- Links the turning hub above a robot's left leg to the sideways-swing (roll) joint below it.
- Datum: the roll axis, running fore and aft, where the vertical turning axis crosses it.
- Above: a spacer ring with a 20 mm bore, its lower face 24 mm up. Four M2 screws on a 14 mm circle pass up through it into the hub.
- Behind: the roll motor's 20 mm output disc, its face 45 mm back, with four M2 threads on a 14 mm circle. The disc's M3 centre screw goes in from behind through this part, before those four screws; its 5.6 mm head rests on the disc's face.
- In front: two plates that hold the far end of the roll axis lie on a face 20.1 mm forward. Their M2 screws are at (outward, up) 0, 10; 0, 16.5; −7.5, 12.5; 14, 10 and 20.5, 16 mm.
- Motor leads are tied to the rear, 13.5 mm above the axis.
- Load: about 15 N, with 2.7 N m from a stalled motor.
- Indoor use; two a year.

The three faces look up, back and forward, so one strip folded twice joins them without a seam. It is 5052 sheet, laser-cut, with bends of 2 mm inside radius.

Thickness follows from the stalled motor. Its 2.7 N m twists the 21 mm wide top between hub and rear leg: 3 × 2,700 / (21 × 2²) = 96 MPa. The alloy yields in shear at about 110 MPa. At 1.5 mm the stress would be 171 MPa. Two millimetres also gives the front plates' M2 screws five turns of thread.

The top has only its four screw holes. It stays whole between them because it must bridge the ring's 20 mm bore. The rear leg ends in a 10.5 mm radius round the output disc. The front flange widens to 24 mm outward, to reach the two outer screws. A slot near the rear leg's edge takes the cable tie.

CAD program (CadQuery, mm):

```python
"""Left hip yoke. Hangs from the yaw hub; its back leg takes the roll horn, and its front flange the hip plate."""

import math
import cadquery as cq

THICK = 2
M2 = 2
CLEAR = {M2: 2.4}
LEG_SERVO = dict(  # standard 40 x 20 footprint
    width=20, down=20, face=14.5, circle=14, pilot=6.2)
ROLL_EARS_Y = -(LEG_SERVO["width"] / 2 + 0.5 + LEG_SERVO["down"])
ROLL_HORN_Y = ROLL_EARS_Y - LEG_SERVO["face"]
HIP_YOKE_TOP, HIP_YOKE_HALF = 24, 10.5
HIP_FLANGE_Y = -20.1  # where the hip plate lies
HIP_PLATE_SCREWS = [(14, 10), (20.5, 16)]
PIVOT_ARM_SCREWS = [(0, 10), (0, 16.5), (-7.5, 12.5)]
TIE_SLOT, TIE_STRIP = (2, 3.5), 3
HIP_TIE_Z = 13.5


def horn_screws(servo, count=4, turn=0):
    """Where the screws stand on a horn's bolt circle."""
    angles = [math.radians(turn + 360 * k / count) for k in range(count)]
    return [(servo["circle"] / 2 * math.cos(a), servo["circle"] / 2 * math.sin(a)) for a in angles]


t, half, back = THICK, HIP_YOKE_HALF, THICK - ROLL_HORN_Y
below = HIP_YOKE_TOP - 2 * t

# the top, with the bends at both its ends
top = (
    cq.Workplane("YZ")
    .moveTo(HIP_FLANGE_Y, below)
    .radiusArc((HIP_FLANGE_Y + 2 * t, HIP_YOKE_TOP), 2 * t)
    .lineTo(back - 2 * t, HIP_YOKE_TOP)
    .radiusArc((back, below), 2 * t)
    .lineTo(back - t, below)
    .radiusArc((back - 2 * t, HIP_YOKE_TOP - t), -t)
    .lineTo(HIP_FLANGE_Y + 2 * t, HIP_YOKE_TOP - t)
    .radiusArc((HIP_FLANGE_Y + t, below), -t)
    .close()
    .extrude(half, both=True)
)
# the top bridges the shim's bore, and is whole between its screws
top = top.cut(
    cq.Workplane("XY", origin=(0, 0, HIP_YOKE_TOP))
    .pushPoints(horn_screws(LEG_SERVO))
    .circle(CLEAR[M2] / 2)
    .extrude(-t)
)

# the back leg, on the roll horn
leg = (
    cq.Workplane("XZ", origin=(0, back, 0))
    .moveTo(-half, below)
    .lineTo(-half, 0)
    .threePointArc((0, -half), (half, 0))
    .lineTo(half, below)
    .close()
    .extrude(t)
)
horn_holes = (
    cq.Workplane("XZ", origin=(0, back, 0))
    .circle(LEG_SERVO["pilot"] / 2)
    .pushPoints(horn_screws(LEG_SERVO))
    .circle(CLEAR[M2] / 2)
    .extrude(t)
)
tie_slot = (
    cq.Workplane("XZ", origin=(half - TIE_STRIP - TIE_SLOT[0] / 2, back, HIP_TIE_Z))
    .rect(*TIE_SLOT)
    .extrude(t)
    .edges("|Y")
    .fillet(0.5)
)
leg = leg.cut(horn_holes).cut(tie_slot)

# the front flange, for the hip plate
flange = (
    cq.Workplane("XZ", origin=(0, HIP_FLANGE_Y, 0))
    .polyline([(-half, below), (-half, 6), (17, 6), (24, 13), (24, below - 1), (half, below - 1), (half, below)])
    .close()
    .extrude(-t)
    .edges("|Y and (<Z or >X)")
    .fillet(2)
)
flange = flange.cut(
    cq.Workplane("XZ", origin=(0, HIP_FLANGE_Y, 0))
    .pushPoints(HIP_PLATE_SCREWS + PIVOT_ARM_SCREWS)
    .circle(M2 / 2)
    .extrude(-t)
)

result = top.union(leg).union(flange)
```
